On a transport robot's left side, a deck piece and a side wall, both 3 mm ABS, meet edge to edge 413 mm above the floor, and this part must back that joint from inside so that it stays closed under a 200 N knock and the paint over it does not crack. The inner faces lie on a 278 mm radius with a flat 262 mm from the middle and lean in by 1°; they run straight up to 425 mm, where the deck begins to curve inward. Both pieces end at a rear opening 44 mm left of the middle, and at a slanted front edge that lies 213 mm ahead of the axle at 401 mm height and 223 mm ahead at 425 mm; 100 left-hand parts are needed a year.

Edge to edge, the two sheets offer only 3 mm of width to the cement. A strip behind them turns the butt joint into a lap. I make it 24 mm high, from 401 to 425 mm, so it holds 12 mm of each piece and stops where the deck's inner face starts to curve.

It is 3 mm ABS, the same as both neighbours, so one cement suits all three and they expand alike. It is cut flat and bent hot to the inner faces, flat and lean included, so that it touches along its whole length.

Its ends stay out of sight: it stops 3 mm short of the rear opening and about 5 mm behind the front edge at its lower corner.

The part in FreeCAD (millimetres):

```python
"""Left seam strip. It laps the joint between deck and side wall from inside."""

import math
import FreeCAD as App
import Part
from FreeCAD import Vector

RADIUS, HALF_WIDTH, CREASE_R = 286, 270, 25
BELT = 128
TOP = 435
WALL = 3
DRAFT = 1  # the walls above the belt lean in
BAY_W = 88
JOINT_Z = TOP - 22
STRIP_H = 24
STRIP_SHORT = 3
SPLIT_Y, SPLIT_LEAN = -228, 22  # the seam behind the front cover: where it crosses the deck, and its slant


def tan(angle):
    return math.tan(math.radians(angle))


def inset(z):
    """How far the wall's inner face lies inside the belt outline at height z."""
    return WALL + (z - BELT) * tan(DRAFT)


def split_y(z):
    """The middle of the slanted seam at height z."""
    return SPLIT_Y + (TOP - z) * tan(SPLIT_LEAN)


def half_band():
    """The strip's band from the middle of the side flat round to the body's centre plane."""
    crease_x = HALF_WIDTH - CREASE_R
    crease_y = math.sqrt((RADIUS - CREASE_R) ** 2 - crease_x ** 2)
    turn = math.degrees(math.atan2(crease_y, crease_x))
    crease, up = Vector(crease_x, crease_y, 0), Vector(0, 0, 1)

    # cross-section, square to the leaning wall
    low, high = JOINT_Z - STRIP_H / 2, JOINT_Z + STRIP_H / 2
    inward = Vector(-math.cos(math.radians(DRAFT)), 0, -math.sin(math.radians(DRAFT))) * WALL
    p1 = Vector(HALF_WIDTH - inset(low), 0, low)
    p2 = Vector(HALF_WIDTH - inset(high), 0, high)
    section = Part.Face(Part.makePolygon([p1, p2, p2 + inward, p1 + inward, p1]))

    flat = section.extrude(Vector(0, crease_y, 0))
    section = section.translated(Vector(0, crease_y, 0))
    corner = section.revolve(crease, up, turn)
    section = section.rotated(crease, up, turn)
    arc = section.revolve(Vector(0, 0, 0), up, 90 - turn)
    return flat.multiFuse([corner, arc])


def sector(z):
    """Outline at height z that holds the strip's length, its ends square to the round wall."""
    front, back = split_y(JOINT_Z - STRIP_H / 2) + 2 * STRIP_SHORT, BAY_W / 2 + STRIP_SHORT
    r = RADIUS - inset(z)
    start = Vector(0, 0, z)
    return Part.makePolygon([
        start,
        Vector(2 * math.sqrt(r ** 2 - front ** 2), 2 * front, z),
        Vector(2 * RADIUS, 2 * RADIUS, z),
        Vector(2 * back, 2 * math.sqrt(r ** 2 - back ** 2), z),
        start,
    ])


half = half_band()
band = half.fuse(half.mirror(Vector(0, 0, 0), Vector(0, 1, 0)))
span = Part.makeLoft([sector(JOINT_Z - STRIP_H / 2 - 1), sector(JOINT_Z + STRIP_H / 2 + 1)], True, True)
strip = band.common(span).removeSplitter()

result = strip
Part.show(result)
```
